- Closes the underside of a camera rover's body, 70 mm above wet grass. Technicians take it off to reach the wiring.
- Datum: the mast's axis, x along the rover. The body's lower edge is a frame 440 × 340 mm, centred there, 10 mm thick along the sides and 12 mm across the ends.
- A drive housing 136 mm wide stands against each end of the frame, at x = ±220, and reaches 8 mm below it. The plate goes up between the two.
- The frame has M4 threads at (-190, ±165), (-92, ±165), (196, ±165) and (±214, ±76).
- The mast ends 3 mm above the plate. It breathes about 1 litre a second through three 8 mm holes on an 82 mm circle, at 78°, 198° and 318°. Spray from below must not shoot straight into them.
- Water that gets into the body must run out at the corners.
- Nothing rests on the plate. It may reach 5 mm below the frame.
- 40 a year.

The plate carries no load, so it only has to cover, drain and let air pass. I laser-cut it flat from 1.5 mm 5052-H32 sheet, which stands wet grass well once anodised, and every hole comes from the same cut.

The outline is 439 × 340 mm with 3 mm corners, 0.5 mm short of the frame at each end. The frame's full 440 mm would leave no clearance between the drive housings, which also stand 440 mm apart, so a plate cut slightly long wouldn't go in. Ten 4.5 mm holes clear the M4 screws.

Four 3 mm drains sit at (±196, ±148), just inside the frame's corners, where water collects.

Three 8 mm vents lie on the mast's own 82 mm circle, but at 18°, 138° and 258°. That is halfway between the mast's holes, so a splash coming straight up meets solid metal, while air turns through the gap between. Their 151 mm² passes a litre a second at about 7 m/s.

The part in OpenSCAD (millimetres):

```openscad
// Belly plate. The rover's body is sealed from above and drained below; batteries and boards hang clear of this floor.

$fn = 96;

BOTH = [1, -1];
CLEAR_M4 = 4.5;
CORE_L = 440;
CORE_W = 340;
SIDE_T = 10;
BULKHEAD_T = 12;
BELLY_L = CORE_L - 1;  // 0.5 clear of the drive housing at each end
BELLY_T = 1.5;
CORNER_R = 3;
SIDE_SCREW_X = [-190, -92, 196];
BULKHEAD_SCREW_Y = [-76, 76];
PLATE_SCREWS = concat(
    [for (x = SIDE_SCREW_X, s = BOTH) [x, s * (CORE_W - SIDE_T) / 2]],
    [for (y = BULKHEAD_SCREW_Y, s = BOTH) [s * (CORE_L - BULKHEAD_T) / 2, y]]
);
DRAINS = [for (x = BOTH, y = BOTH) [x * 196, y * 148]];
DRAIN_D = 3;
KEY_ANGLE = 48;
VENT_D = 8;
VENT_PCD = 82;
VENT_ANGLE = 30;  // the mast's own vents start at KEY_ANGLE + VENT_ANGLE

function polar(r, angle) = [r * cos(angle), r * sin(angle)];

function circle_of(pcd, count, start = 0) =
    [for (k = [0 : count - 1]) polar(pcd / 2, start + k * 360 / count)];

module rounded_rectangle(x, y, r) {
    offset(r = r)
        square([x - 2 * r, y - 2 * r], center = true);
}

module holes(points, d) {
    for (p = points)
        translate(p)
            circle(d = d);
}

module belly() {
    linear_extrude(height = BELLY_T)
        difference() {
            rounded_rectangle(BELLY_L, CORE_W, CORNER_R);
            holes(PLATE_SCREWS, CLEAR_M4);
            holes(DRAINS, DRAIN_D);
            // halfway between the mast's vents, which keeps splashes out
            holes(circle_of(VENT_PCD, 3, KEY_ANGLE - VENT_ANGLE), VENT_D);
        }
}

belly();
```
